Two parallel arms, one above the other, keep a balance's pan upright. I want one design for both places, so 6,000 a year.

Each arm links flexures, 6.5 mm wide and screwed to its outer face. With x from the middle and y from the pan's axis, they hinge at x ±9, y 10.5 and at x ±18, y 73.5. The arm's screws are 4.6 mm inside each hinge, and 1.5 mm next to the hinge must stay free. A load at the pan's rim pushes or pulls an arm with up to 3 N.

At the lower arm's level stand two posts, 12 mm across, at (±25, 38), and two screw heads, 5.6 mm across, at (0, 47) and (0, 59). The frame begins 5 mm inside the outer face. At the upper arm's level there is a round weight, 14.3 mm across, at (0, 27.5), and a plate on either side, from x ±21.5 at y 38.5 to ±23.7 at y 75. The arm must touch none of them.

The arm has to be stiff and flat, so that only the flexures bend. A flat plate does this: laser cut from 3.42 mm aluminium, with four M2.5 threads drilled and tapped in one jig. A 4 mm screw, less 0.6 mm for flexure and washer, fills the thread and doesn't stick out behind.

It runs from y 12 to y 72, 1.5 mm short of the hinges at both ends. It widens from 25 to 45 mm, following the flexures. The slanting sides pass the lower posts with 2 mm to spare and the upper plate with 1 mm.

A window from y 19 to y 66 makes room for the weight in the upper place and for the screw heads in the lower one. The weight comes within 1.4 mm of its narrow end.

The rails beside the window are at least 5.1 mm wide. At 3 N they carry 3 / (2 x 5.1 x 3.42) = 0.09 MPa on average. The flexures pull along the outer face, half a thickness off the rails' middle, and the bending this adds makes it four times as much at that face: 4 x 3 / (2 x 5.1 x 3.42) = 0.34 MPa, still very little for aluminium. The outline is symmetrical, so the same piece can be turned over for the other place.

The part in CadQuery (millimetres):

```python
"""Guide arm."""

import cadquery as cq

SIDES = (-1, 1)
FLEX_HOLE = 4.6
FLEX_FREE = 1.5
GUIDE_Y = (10.5, 73.5)
GUIDE_X = (9, 18)
ARM_T = 3.42


def mirrored(half):
    return half + [(-x, y) for x, y in reversed(half)]


ARM_HOLES = [(s * x, y) for s in SIDES for x, y in zip(GUIDE_X, (GUIDE_Y[0] + FLEX_HOLE, GUIDE_Y[1] - FLEX_HOLE))]

(x0, x1), y0, y1 = GUIDE_X, GUIDE_Y[0] + FLEX_FREE, GUIDE_Y[1] - FLEX_FREE

window = (
    cq.Workplane("XY")
    .polyline(mirrored([(x0 - 0.5, y0 + 7), (x1 - 2, y1 - 6)]))
    .close()
    .extrude(ARM_T)
    .edges("|Z")
    .fillet(2)
)

arm = (
    cq.Workplane("XY")
    .polyline(mirrored([(x0 + 3.5, y0), (x1 + 4.5, y1)]))
    .close()
    .extrude(ARM_T)
    .edges("|Z")
    .fillet(1)
    .cut(window)
    .faces(">Z")
    .workplane(origin=(0, 0, 0))
    .pushPoints(ARM_HOLES)
    .hole(2 * 1.25)
)

result = arm
```
